This cover closes the lower rear end of a tunnel robot and holds its controls. Heights are from the floor's underside, x from the centre plane, depths rearward from the side plates' ends.

- Side plates: inner faces x ±104; M4 screws from outside, 11 mm ahead of their ends, heights 47 and 100.
- Sensor panel, 114 wide up to height 57 and 92 wide from there to height 84, lies on a face at depth 58; M3 screws from inside, x ±46, heights 20 and 48.
- Ultrasonic sensor behind that face: 14 mm heads at x ±10, ears at x ±28, height 74.
- Stop button, 22 mm: x 0, height 26. It is struck by hand.
- Key switch, 16 mm: on the corner left of the panel, seen from behind, height 33. The Ethernet switch stands inside the other corner.
- The hood above meets it along a line from (52, 79) through (81, 92) and (86, 111) toward (116, 153).
- Room: depth 90. Damp; must not feed a fire. 60 a year.

Thin outer walls, thick switch seats and tabs that reach behind the side plates don't suit formed sheet, and 60 a year don't pay for a mould. I print the chin in flame-retardant PA12 powder and paint it.

The shell is 3 mm thick. Behind the sensor panel it becomes a 5 mm slab, which takes the blows on the stop button and the panel's screws. The slanted corner is thickened to 5 mm over a 28 mm disc, so the key switch and its nut clamp on a flat seat.

Four tabs, 9 mm thick and 18 mm wide, lie against the side plates' inner faces. Their 5 mm holes take melted-in M4 inserts, because screws cut straight into nylon would wear it each time the cover comes off. The sensor's ears get smaller inserts in 4 mm holes.

The upper edge follows the hood's stepped line and leaves half of the seam, which is 0.5 mm wide where the line is level and up to 0.7 mm where it slopes.

The model, in CadQuery:

```python
"""Rear chin, drawn facing -y: FORE is rearward here. The floor's underside is at z = 355, and the side plates' ends are at y = -145."""

import math
import cadquery as cq

HALF_W = 104
SIDE_Y = 145
FLOOR_Z = 355
WALL, CROWN, CROWN_R, SEAM = 3, 4, 600, 0.5
DRAFT, DRAFT_FROM = 3, 139  # the flanks beyond that y fall away so that the covers above leave their tools; the printed chin follows their shape
LOWER_ROWS = [(FLOOR_Z, 205, 56, 150, HALF_W, 20, 10), (414, 205, 56, 150, HALF_W, 20, 10), (434, 215, 62, 166, HALF_W, 28, 20),
              (448, 225, 66, 181, HALF_W, 35, 30), (543, 225, 66, 181, HALF_W, 35, 30)]
NOSE = LOWER_ROWS[-1][1]
VISOR = [(52, 434, 40), (81, 447, 6), (86, 466, 10), (116, 508, 0)]  # x, z and radius of the stepped seam between hood and chin
TAB_T, TAB_W, TAB_Y, CHIN_TAB_ZS = 9, 18, 134, (402, 455)  # screw tabs
INSERT_D = 5  # M4 inserts are melted into nylon
PANEL_Y = 203
PANEL_X = 57
BAR_X = 46
PANEL_TOP = 439
SHOULDER_Z = 412
SHOULDER_R = 7
PANEL_SCREWS = [(x, z) for x in (-46, 46) for z in (375, 403)]
SLAB_T = 5
SONAR_D = 15
SONAR_X = 10
SONAR_Z = 429
SONAR_EAR = 28
BUTTON_D = 22
BUTTON_Z = 381
SWITCH_D = 16
SWITCH_Z = 388
CLEAR = {3: 3.4, 4: 4.5, 5: 5.5, 6: 6.6, 8: 9, 12: 13.5}
UP = (0, 0, 1)


def blend(before, corner, after, radius):
    """Start, middle and end of the arc that rounds a corner."""
    u, v = (before - corner).normalized(), (after - corner).normalized()
    half = u.getAngle(v) / 2
    run = radius / math.tan(half)
    return corner + u * run, corner + (u + v).normalized() * (radius / math.sin(half) - radius), corner + v * run


def outline(corners, plane="XY", origin=(0, 0, 0)):
    """A closed wire through corners (u, v) or (u, v, radius)."""
    points = [cq.Vector(c[0], c[1]) for c in corners]
    arcs = [blend(points[k - 1], p, points[(k + 1) % len(points)], c[2]) if len(c) > 2 and c[2] else (p, p, p)
            for k, (p, c) in enumerate(zip(points, corners))]
    drawing = cq.Workplane(plane, origin=origin).moveTo(arcs[-1][2].x, arcs[-1][2].y)
    for start, middle, end in arcs:
        drawing = drawing.lineTo(start.x, start.y)
        if start != end:
            drawing = drawing.threePointArc((middle.x, middle.y), (end.x, end.y))
    return drawing.close()


def both_sides(half):
    """The corners of the right half, followed by their mirror images."""
    return half + [(-c[0], *c[1:]) for c in reversed(half) if c[0]]


def both_ends(quarter):
    """The corners of an outline that is symmetric about both axes, from one quarter."""
    return both_sides([(c[0], -c[1], *c[2:]) for c in reversed(quarter)] + quarter)


def block(x, y, z):
    """A box between the given limits."""
    size = (abs(x[1] - x[0]), abs(y[1] - y[0]), abs(z[1] - z[0]))
    return cq.Workplane("XY", origin=(min(x), min(y), min(z))).box(*size, centered=False)


def plan_corners(z, nose, face, flank, half, face_r, flank_r):
    """A quarter of one section of the skin: a straight flank that ends in its draft, a slanted corner and a crowned face."""
    apex, straight = nose + CROWN_R * (1 / math.cos(math.radians(CROWN)) - 1), min(DRAFT_FROM, flank - 18)
    return [(half, straight, 60), (half - (flank - straight) * math.tan(math.radians(DRAFT)), flank, flank_r),
            (face, apex - face * math.tan(math.radians(CROWN)), face_r), (0, apex, CROWN_R)]


def plan(row):
    return outline(both_ends(plan_corners(*row)), "XY", (0, 0, row[0]))


def inset(row, ahead, across):
    z, nose, face, flank, half, face_r, flank_r = row
    return z, nose - ahead, face - across / 2.5, flank - ahead + across / 1.7, half - across, face_r - across, flank_r - across


def skin(wall=0):
    """The lower part of the housing's outer body or, with a wall, the room inside it."""
    lower = [inset((row[0] + wall * rise, *row[1:]), wall, wall) for row, rise in zip(LOWER_ROWS, (-1, 0.3, 0.35, 0.35, 0))]
    return cq.Workplane(obj=cq.Solid.makeLoft([plan(row).val() for row in lower], True))


def below_visor():
    """All that lies below the seam between hood and chin, rearward of the side plates."""
    gap = SEAM / 2
    seam = [(x + gap, z - gap, r) for x, z, r in VISOR]
    corners = both_sides(seam + [(VISOR[-1][0] + gap, FLOOR_Z - 20, 0)])
    return outline(corners, "XZ", (0, -SIDE_Y - SEAM, 0)).extrude(NOSE)


def chin():
    """The dark lower end cover, with the seat of the sensor panel and tabs that reach behind the side plates."""
    seat = [(PANEL_X + SEAM, FLOOR_Z), (PANEL_X + SEAM, SHOULDER_Z + SEAM), (BAR_X + SEAM, SHOULDER_Z + SEAM, SHOULDER_R - SEAM), (BAR_X + SEAM, PANEL_TOP + 20)]
    body = (
        skin()
        .intersect(below_visor())
        .cut(skin(WALL))
        .union(block((-PANEL_X, PANEL_X), (-PANEL_Y, SLAB_T - PANEL_Y), (FLOOR_Z, PANEL_TOP + 4)))
        .cut(outline(both_sides(seat), "XZ", (0, -PANEL_Y, 0)).extrude(NOSE - PANEL_Y))
    )
    for side in (1, -1):
        for z in CHIN_TAB_ZS:
            height = (z - TAB_W / 2, z + TAB_W / 2)
            body = body.union(block((side * (HALF_W - TAB_T), side * HALF_W), (-SIDE_Y - SEAM, TAB_W / 2 - TAB_Y), height))
            body = body.union(block((side * (HALF_W - TAB_T), side * (HALF_W - 1.5)), (-SIDE_Y - 4, -SIDE_Y), height))
    inserts = (
        cq.Workplane("YZ")
        .pushPoints([(-TAB_Y, z) for z in CHIN_TAB_ZS])
        .circle(INSERT_D / 2)
        .extrude(HALF_W + 1, both=True)
    )
    panel_holes = (
        cq.Workplane("XZ", origin=(0, -PANEL_Y, 0))
        .pushPoints(PANEL_SCREWS).circle(CLEAR[3] / 2)
        .pushPoints([(-SONAR_X, SONAR_Z), (SONAR_X, SONAR_Z)]).circle((SONAR_D + 0.6) / 2)
        .pushPoints([(-SONAR_EAR, SONAR_Z), (SONAR_EAR, SONAR_Z)]).circle(4 / 2)
        .pushPoints([(0, BUTTON_Z)]).circle((BUTTON_D + 0.4) / 2)
        .extrude(-SLAB_T)
    )
    return body.cut(inserts).cut(panel_holes)


def switch_seat():
    """The middle of a slanted corner of the chin, facing out."""
    flank, face = (cq.Vector(-c[0], -c[1], SWITCH_Z) for c in plan_corners(*LOWER_ROWS[0])[1:3])
    return cq.Plane((flank + face) * 0.5, flank - face, (face - flank).cross(cq.Vector(*UP)))


switch_pad = cq.Workplane(switch_seat()).workplane(offset=-1).circle(SWITCH_D - 2).extrude(1 - SLAB_T)
switch_hole = cq.Workplane(switch_seat()).workplane(offset=1).circle((SWITCH_D + 0.4) / 2).extrude(-(SLAB_T + 2))

result = chin().union(switch_pad).cut(switch_hole)
```
